A drone's battery hangs in a tray under the frame plate and is changed after every flight. Datum: the pack's centre in plan and the plate's underside; the pack enters from +x.

- Pack: 200 (x) x 160 x 80 mm, 4.1 kg, on a foam pad 190 x 150 x 2 mm.
- Four M4 plate screws: (±66, -95) and (±80, 95).
- Screw heads stand 4 mm below the plate over the pack. Outside the entry, at (142, -76), a leg bracket's bolt head reaches 13 mm below the plate, over the pack's path.
- A 25 mm strap crosses the entry 38 mm below the plate, screwed to both sides with M4 at x = 78. It must pull the pack home.
- Power socket outside the -y side: M4 at x = -90, 38 and 74 mm down.
- Landing: 330 N downwards. The pack must not slide out if the strap is slack.
- Light weight; 500 a year.

At 500 a year one laser-cut and bent blank needs no tooling. It is 2 mm 5052-H32, which bends well.

Two walls 168 mm apart leave 4 mm each side of the pack and turn out into flanges for the plate screws. The far end folds up 70 mm as a stop. At the entry a lip stands 8 mm above the floor, so the pack, on its pad, drops 6 mm behind it. The floor lies 103 mm below the plate, which leaves 21 mm above the pack. Of that, 17 mm is free under the screw heads and 8 mm under the bolt head outside the entry, so the 6 mm lift over the lip passes with 2 mm to spare.

A notch 12 mm deep in each wall's edge lets the strap bear on the pack and draw it against the stop.

Windows save weight. The floor strips between them total 86 mm; with 330 N spread over them they see about 120 MPa, under yield. Strap screws take clinch nuts, in 5.4 mm holes.

The part in FreeCAD (millimetres):

```python
"""Battery tray, in the drone's coordinates: the pack's centre is at x = 0, y = -158, and the plate's underside at z = 310."""

import FreeCAD as App
import Part
from FreeCAD import Vector

CLEAR = {3: 3.4, 4: 4.5, 5: 5.5}  # clearance holes, ISO 273 medium
CLINCH_HOLE = 5.4  # M4 self-clinching nut
SHEET, SHEET_R = 2, 2  # trays and brackets, and their inner bend radius
ARM_Z = 340
BAY = 50
LOWER_THICK = 5
BAY_FLOOR = ARM_Z - BAY / 2
BELLY_Z = BAY_FLOOR - LOWER_THICK
BATTERY = (200, 160, 80)
BATTERY_Y = -158
TRAY_BOTTOM, TRAY_PLAY, TRAY_FLANGE = 205, 4, 16
TRAY_END, TRAY_LIP, TRAY_TAB = 70, 10, 156  # the pack meets a wall at the far end, and drops behind a lip at the mouth
TRAY_HALF = BATTERY[1] / 2 + TRAY_PLAY
TRAY_SCREWS = [(side * x, BATTERY_Y + end * (TRAY_HALF + 11)) for side in (-1, 1) for x, end in ((66, -1), (80, 1))]
TRAY_WINDOW, TRAY_WINDOW_X, TRAY_WINDOW_Z = (56, 62), 34, 257
FLOOR_WINDOW, FLOOR_WINDOW_X = (56, 116), 42
STRAP_WIDTH = 25
STRAP_Z = 272
STRAP_SCREW_X = 78
STRAP_NOTCH, STRAP_PLAY = 12, 1  # in each wall, so that the strap draws the pack against the end wall
SOCKET_X = -90
SOCKET_Z = 254
SOCKET_SCREW = 18

X, Y, Z = Vector(1, 0, 0), Vector(0, 1, 0), Vector(0, 0, 1)


def both_sides(half):
    return [*half, *[(-x, *rest) for x, *rest in reversed(half) if x]]


TRAY_FRONT = BATTERY_Y - TRAY_HALF - SHEET
SOCKET_SCREWS = [(SOCKET_X, SOCKET_Z + z) for z in (-SOCKET_SCREW, SOCKET_SCREW)]


def bent_section(points, thickness, radius, normal):
    """The section of a bent sheet along its middle line, with right-angled bends."""
    r = radius + thickness / 2
    sides, starts, ends = [], [], []
    for offset in (-thickness / 2, thickness / 2):
        side = []
        u = (points[1] - points[0]).normalize()
        start = points[0] + normal.cross(u) * offset
        starts.append(start)
        for corner, following in zip(points[1:-1], points[2:]):
            v = (following - corner).normalize()
            centre = corner + (v - u) * r
            a = corner - u * r + normal.cross(u) * offset
            b = corner + v * r + normal.cross(v) * offset
            middle = centre + (u - v).normalize() * (a - centre).Length
            side += [Part.LineSegment(start, a).toShape(), Part.Arc(a, middle, b).toShape()]
            start, u = b, v
        last = points[-1] + normal.cross(u) * offset
        side.append(Part.LineSegment(start, last).toShape())
        ends.append(last)
        sides.append(side)
    there, back = sides
    outline = [*there, Part.LineSegment(*ends).toShape(), *reversed(back), Part.LineSegment(*starts).toShape()]
    return Part.Face(Part.Wire(outline))


def rounded_block(size, radius, centre, axis):
    """A box about its centre, with its edges along the axis rounded."""
    box = Part.makeBox(*size, centre - Vector(*size) * 0.5)
    return box.makeFillet(radius, [e for e in box.Edges if abs(e.tangentAt(e.FirstParameter).dot(axis)) > 0.5])


wall, flange_z, floor_z = TRAY_HALF + SHEET / 2, BELLY_Z - SHEET / 2, TRAY_BOTTOM + SHEET / 2
hat = both_sides([(wall + TRAY_FLANGE, flange_z), (wall, flange_z), (wall, floor_z)])
end, lip = -BATTERY[0] / 2 - SHEET / 2, BATTERY[0] / 2 + SHEET_R + SHEET / 2

trough = bent_section([Vector(BATTERY[0] / 2, BATTERY_Y + y, z) for y, z in hat], SHEET, SHEET_R, X)
trough = trough.extrude(X * -(BATTERY[0] - SHEET_R))
tabs = [(end, TRAY_BOTTOM + TRAY_END), (end, floor_z), (lip, floor_z), (lip, TRAY_BOTTOM + TRAY_LIP)]
tongue = bent_section([Vector(x, BATTERY_Y - TRAY_TAB / 2, z) for x, z in tabs], SHEET, SHEET_R, Y)
tongue = tongue.extrude(Y * TRAY_TAB)
tray = trough.fuse(tongue).removeSplitter()

across = 2 * (TRAY_HALF + SHEET)
cuts = []
for x, y in both_sides([(FLOOR_WINDOW_X, BATTERY_Y)]):
    cuts.append(rounded_block((*FLOOR_WINDOW, SHEET), 8, Vector(x, y, floor_z), Z))
for x, z in both_sides([(TRAY_WINDOW_X, TRAY_WINDOW_Z)]):
    cuts.append(rounded_block((TRAY_WINDOW[0], across, TRAY_WINDOW[1]), 8, Vector(x, BATTERY_Y, z), Y))
cuts.append(Part.makeCylinder(CLINCH_HOLE / 2, across, Vector(STRAP_SCREW_X, TRAY_FRONT, STRAP_Z), Y))
notch = (2 * STRAP_NOTCH, across, STRAP_WIDTH + 2 * STRAP_PLAY)
cuts.append(rounded_block(notch, STRAP_PLAY, Vector(BATTERY[0] / 2, BATTERY_Y, STRAP_Z), Y))
for x, z in SOCKET_SCREWS:
    cuts.append(Part.makeCylinder(CLEAR[4] / 2, SHEET, Vector(x, TRAY_FRONT, z), Y))
for x, y in TRAY_SCREWS:
    cuts.append(Part.makeCylinder(CLEAR[4] / 2, SHEET, Vector(x, y, BELLY_Z - SHEET)))

result = tray.cut(cuts).removeSplitter()
Part.show(result)
```
